The fixed upright tail surface of a foam airplane carries the rudder and its servo, and 3,000 a year are wanted. With X aft from the nose and Z up from the belly, two fuselage halves close round its foot, where their crown falls from Z 104 at X 640 to Z 74 at X 750; the rudder, 9.1 mm thick, swings 25° each way on tape along the starboard face, on a line through X 792.5, Z 163 that leans 19.4° aft. The servo, 23 x 12.2 mm with lugs 32.4 mm long, lies on its side with its shaft parallel to the hinge, about 55 mm ahead of it and 3 mm to port of the centre plane, and its lead must reach the cabin near X 679, Z 76 without standing in the air; nothing may rise above Z 290.

I mould the fin solid in foam and part it on the middle of its section, but along the starboard edge at the rear face, whose lean would otherwise undercut the starboard half by 0.6 mm. It needs depth for the servo, so it is 16 mm thick at Z 144 and thins to 11.6 mm at Z 251, below the rounded tip at Z 261. Towards the foot it thickens to over 20 mm and sinks about 12 mm below the crown at X 640, so that both fuselage halves grip it.

The servo's pocket opens to port and follows case, lugs and arm. Its floor lies 3.1 mm past the centre plane and leaves about 4 mm of foam behind it. The servo still stands about 2 mm proud, which I accept rather than thicken the whole fin.

A groove on the same side takes the lead down to the foot. The rear face leans 8° from the hinge, which gives the rudder part of its room to swing.

The part in FreeCAD (millimetres):

```python
"""Fin."""

import math
import FreeCAD as App
import Part
from FreeCAD import Vector

DRAFT = 1.5  # on foam
TE_THICK = 3
FIN_TOP, FIN_TOP_TE, FIN_LEAN, FIN_SWEEP, FIN_TIP_THICK = 261, 865, 19.4, 39.4, 11.6
FIN_ROOT = [(64, 622, 25), (84, 632, 23), (104, 647, 19.5), (118, 657, 17.5), (131, 665.5, 16.4), (144, 675, 16)]  # z, leading edge, thickness
FIN_FOOT = [(615, 97), (770, 67.5)]
WEDGE, FIN_SLOPE, FLAP_CHORD = 52, 0.08, 38  # the straight flanks at the trailing edges
RUDDER_HORN_Z, RUDDER_SERVO_Y = 163, -3
HINGE_GAP = 1
FIXED_BEVEL = 8
HORN_HEIGHT = 13
ARM = 13
Z_STEP = 6
SHORT_LINK = 56
SERVO_FRONT, SERVO_BACK, SERVO_THICK, SERVO_BASE, SERVO_TOP, SERVO_LUG, SERVO_LUG_Z = -6, 17, 12.2, -28.5, -6, 4.7, (-12, -9.8)  # 9 g servo
X, Y, Z = Vector(1, 0, 0), Vector(0, 1, 0), Vector(0, 0, 1)
QUARTER_ROUND = [(1 - math.sin(math.radians(a)), math.cos(math.radians(a))) for a in (0, 14, 28, 42, 56, 70, 86)]


def tan(angle):
    return math.tan(math.radians(angle))


def rect(u0, u1, v0, v1):
    return [(u0, v0), (u1, v0), (u1, v1), (u0, v1)]


def polygon(points):
    return Part.makePolygon([*points, points[0]])


def make_plane(origin, x_dir, z_dir):
    return App.Placement(origin, App.Rotation(x_dir, z_dir.cross(x_dir), z_dir, "ZXY"))


def seat(plane, corners, depth, draft=DRAFT):
    """A drafted pocket whose floor, at depth from the plane, has just these corners."""
    floor = [Vector(u, v, depth) for u, v in corners]
    following = floor[1:] + floor[:1]
    turn = math.copysign(1, sum(a.cross(b).z for a, b in zip(floor, following)))
    outward = [(b - a).normalize().cross(Z) * turn for a, b in zip(floor, following)]
    mouth = [p - Z * depth + (m + n) * (depth * tan(draft) / (1 + m.dot(n))) for p, m, n in zip(floor, outward[-1:] + outward, outward)]
    pocket = Part.makeLoft([polygon(mouth), polygon(floor)], True, True)
    pocket.Placement = plane
    return pocket


def spline(points, ways, steps):
    """A cubic curve that passes the points at the parameters in steps, with the derivatives in ways at its ends."""
    first = points[0] + ways[0] * ((steps[1] - steps[0]) / 3)
    last = points[-1] - ways[1] * ((steps[-1] - steps[-2]) / 3)
    knots = [steps[0], *steps, steps[-1]]
    rows = [(first, 0.0)]  # each inner pole is row[0] - next pole * row[1]
    for i in range(1, len(points) - 1):
        a, b, c, d, e = knots[i - 1:i + 4]
        part = (c - b) / (d - b)
        before = (1 - part) * (d - c) / (d - a)
        after = part * (c - b) / (e - b)
        pivot = 1 - before - after - before * rows[-1][1]
        rows.append(((points[i] - rows[-1][0] * before) * (1 / pivot), after / pivot))
    poles = [last]
    for value, factor in reversed(rows):
        poles = [value - poles[0] * factor, *poles]
    curve = Part.BSplineCurve()
    curve.buildFromPolesMultsKnots([points[0], *poles, points[-1]], [4] + [1] * (len(steps) - 2) + [4], steps, False, 3)
    return curve.toShape()


def aerofoil(nose, tail, up, over, under, share=1.0, least=1.0):
    """A section with a round nose, straight flanks aft and a blunt tail; over and under are (chord fraction, height), which share thins down to least."""
    sides, ends = [], []
    for way, offsets in ((1, over), (-1, under)):
        offsets = [(f, min(h, least) + (h - min(h, least)) * share) for f, h in offsets]
        points = [nose + (tail - nose) * f + up * (way * h) for f, h in offsets]
        straight = offsets[-2][0]
        steps = [math.sqrt(f / straight) for f, h in offsets[:-1]]
        ways = [up * (way * offsets[0][1] / steps[0]), (points[-1] - points[-2]) * (2 * straight / (1 - straight))]
        sides.append([spline([nose, *points[:-1]], ways, [0.0, *steps]), Part.LineSegment(points[-2], points[-1]).toShape()])
        ends.append(points[-1])
    return Part.Wire([*sides[0], Part.LineSegment(*ends).toShape(), *reversed(sides[1])])


def tail_section(nose, tail, up, thick, slope, share=1.0):
    wedge = 1 - WEDGE / (tail - nose).Length
    offsets = [(wedge * f, thick / 2 * h) for f, h in ((0.025, 0.36), (0.1, 0.66), (0.25, 0.9), (0.52, 1))]
    offsets += [(wedge, TE_THICK / 2 + WEDGE * slope), (1, TE_THICK / 2)]
    return aerofoil(nose, tail, up, offsets, offsets, share, TE_THICK / 2)


def fin_trailing_x(z):
    return FIN_TOP_TE - (FIN_TOP - z) * tan(FIN_LEAN)


def fin_flank(side, levels):
    """The flat flank at the trailing edge, with corners at each of the levels."""
    corner = lambda z, u: Vector(fin_trailing_x(z) - u, side * (TE_THICK / 2 + u * FIN_SLOPE), z)
    return Part.Face(polygon([corner(z, 0) for z in levels] + [corner(z, WEDGE) for z in reversed(levels)]))


def fin_skin():
    """One solid from lofts that share their end sections."""
    section = lambda z, nose, thick, share=1.0: tail_section(Vector(nose, 0, z), Vector(fin_trailing_x(z) - 2 * (1 - share), 0, z), Y, thick, FIN_SLOPE, share)
    root, tip = [section(*row) for row in FIN_ROOT], []
    for inset, share in QUARTER_ROUND:
        z = FIN_TOP - 10 * inset
        tip.append(section(z, FIN_ROOT[-1][1] + (z - FIN_ROOT[-1][0]) * tan(FIN_SWEEP) + 9 * (1 - share), FIN_TIP_THICK, share))
    lofts = [Part.makeLoft(root, True, False, False, 8), Part.makeLoft([root[-1], tip[0]], True, True), Part.makeLoft(tip, True, False, False, 8)]
    faces = [(face, face.CenterOfMass) for loft in lofts for face in loft.Faces]
    outer = [(face, at) for face, at in faces if sum((at - other).Length < 0.01 for _, other in faces) == 1]

    # below the tip, each flank is one flat face
    tip_z = FIN_TOP - 10
    skin = [face for face, at in outer if at.z > tip_z or not 1 < fin_trailing_x(at.z) - at.x < WEDGE]
    skin += [fin_flank(side, [FIN_ROOT[0][0], FIN_ROOT[-1][0], tip_z]) for side in (1, -1)]
    sewn = Part.makeCompound(skin)
    sewn.sewShape()
    return Part.Solid(Part.Shell(sewn.Faces))


def above(front, back):
    """All that lies above a line in the side view, drafted away from the centre plane."""
    corners = lambda y: [Vector(x, y, z + abs(y) * tan(DRAFT)) for x, z in (front, back, (900, back[1]), (900, 300), (front[0], 300))]
    return Part.makeLoft([polygon(corners(y)) for y in (-20, 0, 20)], True, True)


class Linkage:
    """A flap's four-bar. hinge: on the tape, in the rod's plane; shaft: the servo's and the hinge's direction; deep: from the tape into
    the foam; arm: where the horn points; level: the servo shaft's place along arm; thick: the flap at the hinge, if the horn is on its far side;
    step: from the servo arm to the rod's plane, half a Z-bend."""

    def __init__(self, hinge, shaft, deep, arm, level, length, thick=0, step=Z_STEP / 2):
        self.hinge, self.shaft, self.deep, self.arm = hinge, Vector(shaft).normalize(), deep, arm
        self.aft = (X - self.shaft * X.dot(self.shaft)).normalize()
        slope = (thick - TE_THICK) / (2 * FLAP_CHORD * self.aft.x) if thick else 0
        eye = hinge + arm * thick + (arm + self.aft * slope).normalize() * HORN_HEIGHT
        rise = level + ARM - eye.dot(arm)
        tip = eye + arm * rise - self.aft * math.sqrt(length ** 2 - rise ** 2)
        self.servo = tip - arm * ARM - self.shaft * step

    def cutter(self, lean, start, end):
        """What lies behind the hinge between two places along it: the flap (lean > 0), or the gap that the flap stands in."""
        way = math.copysign(1, lean)
        corners = lambda d: [self.hinge + self.deep * d + self.aft * u + self.shaft * v
                             for u, v in rect(way * HINGE_GAP / 2 + d * tan(lean), 110, start + way * d * tan(DRAFT), end - way * d * tan(DRAFT))]
        return Part.makeLoft([polygon(corners(d)) for d in (-12, 45)], True, True)

    def servo_pocket(self):
        """For a servo that lies on its side: case, lugs and room for the arm."""
        z_dir = self.arm * -1
        plane = make_plane(self.servo + self.arm * 10, self.aft, z_dir)
        way, (lug0, lug1) = z_dir.cross(self.aft).dot(self.shaft), SERVO_LUG_Z
        front = [(SERVO_FRONT, SERVO_BASE), (SERVO_FRONT, lug0), (SERVO_FRONT - SERVO_LUG, lug0), (SERVO_FRONT - SERVO_LUG, 4)]
        back = [(11, 4), (11, SERVO_TOP), (SERVO_BACK, SERVO_TOP), (SERVO_BACK, lug1), (SERVO_BACK + SERVO_LUG, lug1), (SERVO_BACK + SERVO_LUG, lug0),
                (SERVO_BACK, lug0), (SERVO_BACK, SERVO_BASE)]
        return seat(plane, [(u, v * way) for u, v in front + back], 10 + SERVO_THICK / 2)

    def lead_exit(self):
        return self.servo + self.aft * SERVO_FRONT + self.shaft * (SERVO_BASE + 3)


RUDDER_THICK = TE_THICK + 2 * FLAP_CHORD * FIN_SLOPE
RUDDER = Linkage(Vector(fin_trailing_x(RUDDER_HORN_Z) - FLAP_CHORD, RUDDER_THICK / 2, RUDDER_HORN_Z), Vector(tan(FIN_LEAN), 0, 1), Y * -1, Y * -1,
                 -RUDDER_SERVO_Y, SHORT_LINK, RUDDER_THICK)


def fin_blank():
    return fin_skin().common(above(*FIN_FOOT))


def make_fin():
    start = RUDDER.lead_exit() - RUDDER.aft * 3
    groove = [(start.x - 2.5, start.z + 2.5), (start.x + 5, start.z + 1), (start.x + 4, start.z - 4), (start.x - 1.5, start.z - 5), (681, 76), (677, 76)]
    fin = fin_blank()
    fin = fin.cut(RUDDER.cutter(-FIXED_BEVEL, -130, 130))
    fin = fin.cut(RUDDER.servo_pocket())
    fin = fin.cut(seat(make_plane(Vector(0, -16, 0), X, Y), [(x, -z) for x, z in groove], 16 + RUDDER_SERVO_Y + 1.2))  # for the servo's lead
    return fin


result = make_fin()
Part.show(result)
```
